Anchors the ends of harness straps on a worn frame.

- The webbing is 50 mm wide and 1.5 mm thick. Its end is folded back round this part and sewn, so that the fold pulls on the part and not on the screw holes.
- The hem lies between a flat board and a 15 mm wide tube, which are screwed together until 5.3 mm apart. Webbing lies on both faces of the part and may be squeezed by about a quarter.
- Shoulder straps are held by two M4 screws, 36 mm apart across the webbing. Chest belts are held by one M4 screw in the middle.
- Pull: about 300 N a strap.
- 40 a year, half for each kind of strap.

Two layers of webbing squeezed to 1.15 mm leave 3 mm of the 5.3 mm gap, so the bar is 3 mm thick. It is as long as the webbing is wide, 50 mm, so the fold pulls evenly.

A chest belt is the harder case, because one screw holds the bar in its middle. 300 N spread over 50 mm bends it with 1.9 N m. At 12 mm wide, less the screw hole and the rounded edges, the section modulus is 63 mm³ and the stress 30 MPa. 6061 is ample, and 12 mm leaves 3.75 mm of metal either side of a hole.

I give the bar all three 4.5 mm holes, so one part serves both kinds of strap. It is cut flat from sheet, with its corners rounded by 2 mm. That rounds only the outline: if the four long edges stayed square, the webbing that is folded round them would chafe through under its pull. So the edges of both faces are rounded by 1 mm too, all the way round; this costs only 2 MPa of the stress above, which 6061 bears with ease.

The model, in CadQuery:

```python
"""Wide hem bar."""

import cadquery as cq

CLEAR = {3: 3.4, 4: 4.5, 5: 5.5, 6: 6.6, 12: 12.5}
WIDE = 50
BAR_D = 3
HEM_BAR = 12
HEM_SCREWS = 36


def strap_plate(width, length, thickness, *screws):
    """Lies across a strap, with its screws so far from the middle."""
    return (
        cq.Workplane("XY")
        .box(width, length, thickness)
        .edges("|Z")
        .fillet(2)
        .edges("|Y")
        .fillet(1)  # runs on round the corners, and keeps the folded webbing from chafing
        .faces(">Z")
        .workplane(origin=(0, 0, 0))
        .pushPoints([(0, y) for y in screws])
        .hole(CLEAR[4])
    )


def make_wide_hem_bar():
    """A shoulder strap takes the outer holes, and a chest belt the middle one."""
    return strap_plate(HEM_BAR, WIDE, BAR_D, -HEM_SCREWS / 2, 0, HEM_SCREWS / 2)


result = make_wide_hem_bar()
```
